A drone's arm folds about this pin, which also squeezes a friction brake. Distances are from the arm's middle plane, along the pin.

- The arm's tongue, 10 mm wide with an 8 mm lined bush, turns on the pin. Linings and steel plates on both sides of it end at 7.5 mm.
- One fork cheek runs from 7.7 to 13 mm and has a 16 mm reamed bore. The pin must press the plates through this bore.
- The other cheek runs from 7.5 to 13 mm and has an 8 mm reamed bore. Beyond it sit a washer and disc springs, up to 19.1 mm, then an M8 lock nut 9.2 mm high.
- Spring force is 4.6 kN. The tongue pulls across the pin with 3.2 kN in flight and 5.8 kN at proof.
- A spanner must hold the pin while the nut is set.
- Used outdoors; 240 a year.

The pin does two jobs: hinge and draw-bolt. Its 16 mm head is a piston. It slides in the larger bore and pushes plates, linings and tongue against the opposite cheek, so the spring force never has to bend the fork.

Across the 8 mm shank, half the proof load on a lever of about 8 mm gives 2,900 x 8 / 50 = 460 MPa, and the springs' pull adds 4,600 / 50 = 92 MPa. That calls for hardened steel, and the weather calls for stainless: 420, turned from bar and hardened to 45 HRC. Head and shank are then ground, 0.04 mm under their bores. A sharp corner between them is one that no wheel can grind and where hardened steel starts to crack. So the shank has an undercut against the head, 0.2 mm deep and 2 mm wide, with 0.4 mm radii. It also dips 0.1 mm into the head's face: without that, the radius would reach 4.18 mm from the pin's axis, and the steel plate, whose 8.2 mm hole starts at 4.1 mm, would ride on it. The undercut lies under plate and lining, where the pin bends less than in its middle: on a lever of 5 mm at most, 2,900 x 5 / 42 = 345 MPa, and the springs' pull adds 4,600 / 45 = 102 MPa.

The head is 10 mm long, so it stands 4.5 mm out of its cheek. Two flats, 13 mm apart and 4 mm long, lie wholly outside for the spanner. The shank runs 38 mm from the head. Its M8 thread takes the last 14 mm and starts beyond the cheek and washer, so the cheek bears on ground steel. The springs load the thread to 4,600 / 36.6 = 126 MPa.

CAD program (FreeCAD, mm):

```python
"""Fold pin, along z: z = 0 is the head's underside, 7.5 mm from the arm's middle plane, and the shank runs down from it."""

import math

import FreeCAD as App
import Part
from FreeCAD import Vector

PIN_D = 8
PIN_PLAY = 0.04
FOLD_HEAD_D = 16
FOLD_HEAD_T = 10
FOLD_FLATS = 13
FLATS_L = 4
BOTH = (-1, 1)


def outline(points):
    """A face through (x, z) corners, the first one sharp; a third number rounds that corner."""
    corners = [Vector(p[0], 0, p[1]) for p in points]
    edges = []
    last = corners[0]
    for i in range(1, len(points)):
        corner = corners[i]
        if len(points[i]) == 2:
            edges.append(Part.LineSegment(last, corner).toShape())
            last = corner
            continue
        radius = points[i][2]
        back = (corners[i - 1] - corner).normalize()
        ahead = (corners[(i + 1) % len(corners)] - corner).normalize()
        half = back.getAngle(ahead) / 2
        inward = (back + ahead).normalize()
        reach = radius / math.tan(half)
        start, end = corner + back * reach, corner + ahead * reach
        middle = corner + inward * (radius / math.sin(half) - radius)
        edges.append(Part.LineSegment(last, start).toShape())
        edges.append(Part.Arc(start, middle, end).toShape())
        last = end
    edges.append(Part.LineSegment(last, corners[0]).toShape())
    return Part.Face(Part.Wire(edges))


def turned(profile):
    """A piece revolved about z from (radius, z) corners."""
    return outline(profile).revolve(Vector(0, 0, 0), Vector(0, 0, 1), 360)


PIN_R = (PIN_D - PIN_PLAY) / 2
FOLD_PIN_END, FOLD_HEAD_R = -38, (FOLD_HEAD_D - PIN_PLAY) / 2
UNDERCUT_T, UNDERCUT_L, UNDERCUT_R, UNDERCUT_RAMP = 0.2, 2, 0.4, 4  # lets the wheel run out before the head; it rises to the shank by 1 in 4
UNDERCUT_DIP = (1.1, 0.16)  # width and depth in the head's face, 0.1 deep once rounded: it keeps the radius off the brake plate


def fold_pin_profile():
    """Its end is threaded M8."""
    neck, (dip_w, dip) = PIN_R - UNDERCUT_T, UNDERCUT_DIP
    return [(0, FOLD_HEAD_T), (FOLD_HEAD_R, FOLD_HEAD_T), (FOLD_HEAD_R, 0), (neck + dip_w, 0), (neck, dip, UNDERCUT_R),
            (neck, UNDERCUT_RAMP * UNDERCUT_T - UNDERCUT_L, UNDERCUT_R), (PIN_R, -UNDERCUT_L),
            (PIN_R, FOLD_PIN_END + 0.8), (PIN_R - 0.8, FOLD_PIN_END), (0, FOLD_PIN_END)]


pin = turned(fold_pin_profile())
top = FOLD_HEAD_T
across = FOLD_FLATS

piece = pin
for s in BOTH:
    corner = Vector(-across, s * across - across / 2, top - FLATS_L)
    piece = piece.cut(Part.makeBox(2 * across, across, FLATS_L, corner))

result = piece
Part.show(result)
```
